An accessory cable plugs onto this live terminal of a starter solenoid, through a receptacle for a 7.9 x 0.8 mm tab that takes 80 N to push on. The terminal is clamped on an M8 stud by a nut with a 13.2 mm washer. It lies on a plastic seat whose round edge is 9.5 mm from the stud's axis; beyond that edge the plastic drops 7 mm to a deck, which ends 12.5 mm from the axis. Behind the stud a plastic wall stands 7 mm from the axis. Another tab points the same way, its underside 4.7 mm above the seat, and the sleeved receptacles need 7.5 mm between the two tabs. The tip may reach 30 mm from the stud. It works in an engine bay, and the yearly number is 100,000.

To leave 7.5 mm below the other tab, this one has to step down. I crank it 4.5 mm at 60 degrees, starting 10.7 mm from the stud, past the seat's edge. That gives 8.4 mm between the tabs and keeps 2.5 mm above the deck.

The step costs strength: 80 N on a 4.5 mm lever is 360 N mm at the first bend. At the tab's own 7.9 mm width, 0.8 mm brass would see about 425 MPa. So the eye's 13 mm width runs on through that bend, for about 260 MPa, and tapers only between the bends, where the lever shrinks.

The eye is square, and its straight back edge lies 0.5 mm from the wall, which stops it turning with the nut. The tip is 26 mm from the stud, with a 1.8 mm hole for the receptacle's catch. The strip must be half-hard C260 brass, which yields at about 350 MPa; soft C260 yields below 150 MPa, and the push would fold it at the first bend. It is cut and bent in a progressive die, with 1 mm bend radii, and tinned.

CAD program (CadQuery, mm):

```python
"""Wide blade."""

from math import radians, sin, tan
import cadquery as cq

STUD_HOLE = 8.3
BLADE_T, BLADE_BEND_R, K_FACTOR = 0.8, 1, 0.4
TAB_HOLE = 1.8
TAB_HOLE_BACK = 3.6
WIDE_TAB_W = 7.9
EYE_W = 13
WIDE_JOG, WIDE_REACH = (11.5, -4.5, 60), 26


def rounded(corners, t):
    """A plate through corners (x, y) or (x, y, radius)."""
    plate = cq.Workplane("XY").polyline([c[:2] for c in corners]).close().extrude(t)
    for x, y, radius in (c for c in corners if c[2:]):
        plate = plate.edges(cq.selectors.NearestToPointSelector((x, y, t / 2))).fillet(radius)
    return plate


def both_sides(half):
    """An outline that is symmetric about y, from its right half."""
    return half + [(-x, *rest) for x, *rest in reversed(half)]


def allowance(angle, t=BLADE_T, radius=BLADE_BEND_R):
    return radians(abs(angle)) * (radius + K_FACTOR * t)


def stretch(flat, start, end):
    """The part of a flat strip that lies between two places along y."""
    return flat.intersect(cq.Workplane("XY", origin=(0, (start + end) / 2, 0)).box(100, end - start, 100))


def folded(half, holes, bends, t=BLADE_T, radius=BLADE_BEND_R):
    """A strip along y: its half outline, holes (y, d) and bends (y where it starts, angle) in the flat."""
    flat = rounded(both_sides(half), t)
    for y, d in holes:
        flat = flat.cut(cq.Workplane("XY").center(0, y).circle(d / 2).extrude(t))

    part, place, start = cq.Workplane("XY"), cq.Location(), -100
    for y, angle in bends:
        leg = stretch(flat, start, y)
        centre = cq.Vector(0, y, t + radius if angle > 0 else -radius)
        knee = cq.Solid.revolve(leg.faces(">Y").val(), abs(angle), centre, centre + cq.Vector(angle, 0, 0))
        part = part.union(cq.Workplane(obj=leg.val().moved(place)))
        part = part.union(cq.Workplane(obj=knee.moved(place)))
        start = y + allowance(angle, t, radius)
        place = (place * cq.Location(centre) * cq.Location((0, 0, 0), (1, 0, 0), angle)
                 * cq.Location(centre * -1) * cq.Location((0, y - start, 0)))
    return part.union(cq.Workplane(obj=stretch(flat, start, 100).val().moved(place)))


def jog(start, offset, angle, reach):
    """The two bends of a cranked blade, and where its tip lies in the flat."""
    setback = (BLADE_BEND_R + BLADE_T / 2) * tan(radians(angle / 2))
    first = start - setback
    second = first + allowance(angle) + abs(offset) / sin(radians(angle)) - 2 * setback
    tip = second + allowance(angle) + reach - start - abs(offset) / tan(radians(angle)) - setback
    turn = angle if offset > 0 else -angle
    return [(first, turn), (second, -turn)], tip


def eye(width, start, end):
    """Half of the square eye that a stud's nut clamps, tapering to a shank from start to end."""
    return [(EYE_W / 2, -EYE_W / 2, 1.5), (EYE_W / 2, start, 1), (width / 2, end, 1)]


WIDE_BENDS, WIDE_TIP = jog(*WIDE_JOG, WIDE_REACH)
WIDE_TAPER = (WIDE_BENDS[0][0] + allowance(WIDE_JOG[2]) + 0.5, WIDE_BENDS[1][0] - 0.5)  # between the bends
WIDE_BLADE = (eye(WIDE_TAB_W, *WIDE_TAPER) + [(WIDE_TAB_W / 2, WIDE_TIP, 0.8)],
              [(0, STUD_HOLE), (WIDE_TIP - TAB_HOLE_BACK, TAB_HOLE)], WIDE_BENDS)

result = folded(*WIDE_BLADE)
```
